- Long upper beam of a welded cart, one at the front and one at the rear, carrying a rack of wet parts.
- Runs between two legs of 40 mm square steel tube, whose facing sides are 920 mm apart.
- Four cross beams, 40 mm wide and 80 high, butt against its inner side, centred 160 and 260 mm to each side of its middle. Their tops are level with its own.
- A 2 mm sheet deck lies on top of all of them.
- Worst load, with the cart on its wheels: 490 N down at each of the two inner cross beams.
- When a robot lifts the cart, it bears under the outer pair instead.
- Drips and washing water. 300 a year.

Both ends and all four cross beams are to be welded, so plain S235 tube sawn square is the simplest start. Left bare it would rust in the drips and washing water, so the cart is painted after welding. I take 40 x 80 x 2 mm. The 40 mm width matches the legs, and the 80 mm height gives each cross beam a weld along its full depth.

The inner loads act 300 mm from the legs: 490 x 300 = 147 N m. On a section modulus of about 9,700 mm³ that is 15 MPa, and the beam sags under 0.2 mm even if the legs give it no fixity. The deck and the rack on it therefore stay flat.

The cut length is 920 mm, leg to leg. The legs close both ends, and hot air would blow through the last weld, so a 4 mm vent is drilled in the middle of the underside, where dripping water doesn't run in.

CAD program (build123d, mm):

```python
"""End beam. It lies along z, from one leg at z = 0 to the other, with its underside toward -y."""

from build123d import *

CART_W = 1000
TUBE = 40
BEAM_H = 80
TUBE_WALL = 2


def level(z):
    return Plane.XY.offset(z)


def pad(plane, size, height, points=((0, 0),), r=0, mode=Mode.ADD, taper=0):
    """Rectangles, with corners of radius r, extruded from the plane."""
    with BuildSketch(plane) as sketch:
        with Locations(*points):
            RectangleRounded(size[0], size[1], r) if r else Rectangle(size[0], size[1])
    extrude(sketch.sketch, amount=height, dir=plane.z_dir, mode=mode, taper=taper)


def pocket(plane, size, depth, points=((0, 0),), r=0):
    pad(plane, size, -depth, points, r, Mode.SUBTRACT)


def boss(plane, d, height, points=((0, 0),), mode=Mode.ADD, taper=0):
    with BuildSketch(plane) as sketch:
        with Locations(*points):
            Circle(d / 2)
    extrude(sketch.sketch, amount=height, dir=plane.z_dir, mode=mode, taper=taper)


def hole(plane, d, depth, points=((0, 0),)):
    boss(plane, d, -depth, points, Mode.SUBTRACT)


def box_tube(w, h, wall, length):
    pad(Plane.XY, (w, h), length, r=wall)
    pocket(level(length), (w - 2 * wall, h - 2 * wall), length)


END_BEAM_L = CART_W - 2 * TUBE

with BuildPart() as part:
    box_tube(TUBE, BEAM_H, TUBE_WALL, END_BEAM_L)
    hole(Plane.XZ.offset(BEAM_H / 2), 4, TUBE_WALL, [(0, END_BEAM_L / 2)])  # vent for welding

result = part.part
```
